- Keeps a 35 mm wide toothed belt from walking off its pulley; one at each end of two pulleys in a linear axis, so 1,600 a year.
- Pulley: teeth 24.3 mm over the tips and 20 mm at the roots, 37 mm long. Beyond the teeth a plain shoulder of 17.98 mm runs on for 3.5 mm to a bearing.
- Belt in place: 27.7 mm across its back.
- From the end of the teeth, a fixed wall stands 2.5 mm away. It is bored for the bearing, 32 mm at one pulley and 35 mm at the other, and each pulley goes in through that bore with its discs already on.
- Turns with the pulley at up to 1,500 rpm; the belt's edge only rubs lightly.
- It must stay on for good without screws, as there is no room for heads.

The disc is 1.5 mm thick, so it ends 1 mm short of the fixed wall. It faces the wall's bore, and runs 2 mm clear of the bearing in there, which starts 3.5 mm from the teeth. At 30 mm outside it stands a little over 1 mm above the belt's back, and passes the 32 mm bore with 1 mm to spare all round. The 18 mm bore slips onto the shoulder, and the disc rests against the ends of the teeth.

The last 1.5 mm toward the rim flares away by 0.5 mm, so a belt that wanders meets a slope and not a sharp corner.

With no room for screws, the flange is staked: a roller pushes metal from the shoulder into a 0.5 mm chamfer round the outer mouth of the bore. The side load is light, so aluminium will do. Tube is the natural stock, because about a third of a solid bar would end up as the bore's chips; turning then makes face, flare and chamfer.

The model, in build123d:

```python
"""Pulley flange."""

from build123d import *

FLANGE_T = 1.5
FLANGE_D = 30
FLANGE_BORE = 18
FLARE_L = 1.5
FLARE_H = 0.5
STAKE = 0.5


def turned(corners, mode=Mode.ADD):
    """A ring about z from the corners (radius, z) of its section."""
    with BuildSketch(Plane.XZ) as section:
        Polygon(*corners, align=None)
    revolve(section.sketch, Axis.Z, mode=mode)


outside = FLANGE_D
bore = FLANGE_BORE

with BuildPart() as disc:
    turned([(bore / 2, 0), (outside / 2 - FLARE_L, 0), (outside / 2, FLARE_H), (outside / 2, FLANGE_T),
            (bore / 2 + STAKE, FLANGE_T), (bore / 2, FLANGE_T - STAKE)])

result = disc.part
```
